- Function: the clear front of a robot cell's door. It keeps hands out and splashes in.
- It lies on the front of a steel frame, 884 mm wide and 1372 mm high, of 50 mm wide tubes.
- The frame has M5 threads. From its hinge edge and bottom: five at 25 mm in, at 40, 363, 686, 1009 and 1332 mm up; four at 859 mm in, at 25, 363, 1009 and 1347 mm up; and four at 305 and 579 mm in, at 25 and 1347 mm up.
- A handle's two M5 screws pass through at 859 mm in, 605 and 755 mm up.
- The room is at 15 to 35 °C. Knocks from crates and wiping with ethanol are normal.
- Used on both left and right doors: 40 a year.

Knocks at screw holes would crack acrylic, and glass would be heavy, so the pane is 5 mm polycarbonate. At 880 x 1368 mm it weighs about 7 kg. It stops 2 mm inside the frame all round, so the steel takes a knock on the edge, and its corners have a radius of 5 mm.

Plastic grows more than steel, by about 0.048 mm per metre and degree. The farthest screws are some 0.78 m from the middle, so 20 °C moves the pane 0.75 mm there. Holes of 7 mm round M5 screws allow 1 mm each way. All fifteen are that size, the handle's two included.

There are no countersinks or steps, so the pane can be turned over to serve either hand of door. It is routed from sheet, outline and holes alike, which needs no tooling at 40 a year.

The model, in build123d:

```python
"""Door pane, drawn flat: x runs from the cell's middle toward the hinge, y is the height above the floor.

The frame's hinge edge is at x = 886 and its bottom at y = 560.
"""

from build123d import *

TUBE = 50
PANE = 5
PANE_HOLE = 7
PANE_SCREW_Z = [600 + 323 * k for k in range(5)]
DOOR_IN = 2
DOOR_OUT = 886
DOOR_Z0 = 560
DOOR_Z1 = 1932
DOOR_X = (DOOR_IN + DOOR_OUT) / 2
STILE_X = (DOOR_IN + TUBE / 2, DOOR_OUT - TUBE / 2)
RAIL_Z, RAIL_SCREW = (DOOR_Z0 + TUBE / 2, DOOR_Z1 - TUBE / 2), 137
INNER_SCREW_Z = [RAIL_Z[0], PANE_SCREW_Z[1], PANE_SCREW_Z[3], RAIL_Z[1]]
HANDLE_Z = 1240
HANDLE_HOLES = 150
CUT = Mode.SUBTRACT


def rod(d, z0, z1, at=((0, 0),), mode=Mode.ADD):
    """Cylinders along the z of each place."""
    with Locations(*at), Locations((0, 0, (z0 + z1) / 2)):
        Cylinder(d / 2, abs(z1 - z0), mode=mode)


def bore(d, z0, z1, at=((0, 0),)):
    rod(d, z0, z1, at, CUT)


def prism(plane, points, thick, radius=0, mode=Mode.ADD):
    with BuildSketch(plane) as outline:
        Polygon(*points, align=None)
        if radius:
            fillet(outline.vertices(), radius)
    extrude(outline.sketch, thick, dir=plane.z_dir, mode=mode)


def corners(x0, x1, y0, y1):
    return [(x0, y0), (x1, y0), (x1, y1), (x0, y1)]


def slab(x0, x1, y0, y1, z0, z1, radius, mode=Mode.ADD):
    prism(Plane.XY.offset(z0), corners(x0, x1, y0, y1), z1 - z0, radius, mode)


DOOR_SCREWS = [(STILE_X[1], z) for z in PANE_SCREW_Z] + [(STILE_X[0], z) for z in INNER_SCREW_Z] + [(DOOR_X + x, z) for x in (-RAIL_SCREW, RAIL_SCREW) for z in RAIL_Z]
HANDLE_SCREWS = [(STILE_X[0], HANDLE_Z + side * HANDLE_HOLES / 2) for side in (-1, 1)]
DOOR_PANE = (DOOR_IN + 2, DOOR_OUT - 2, DOOR_Z0 + 2, DOOR_Z1 - 2)
PANE_R = 5

with BuildPart() as pane:
    slab(*DOOR_PANE, 0, PANE, PANE_R)
    bore(PANE_HOLE, 0, PANE, DOOR_SCREWS + HANDLE_SCREWS)

result = pane.part
```
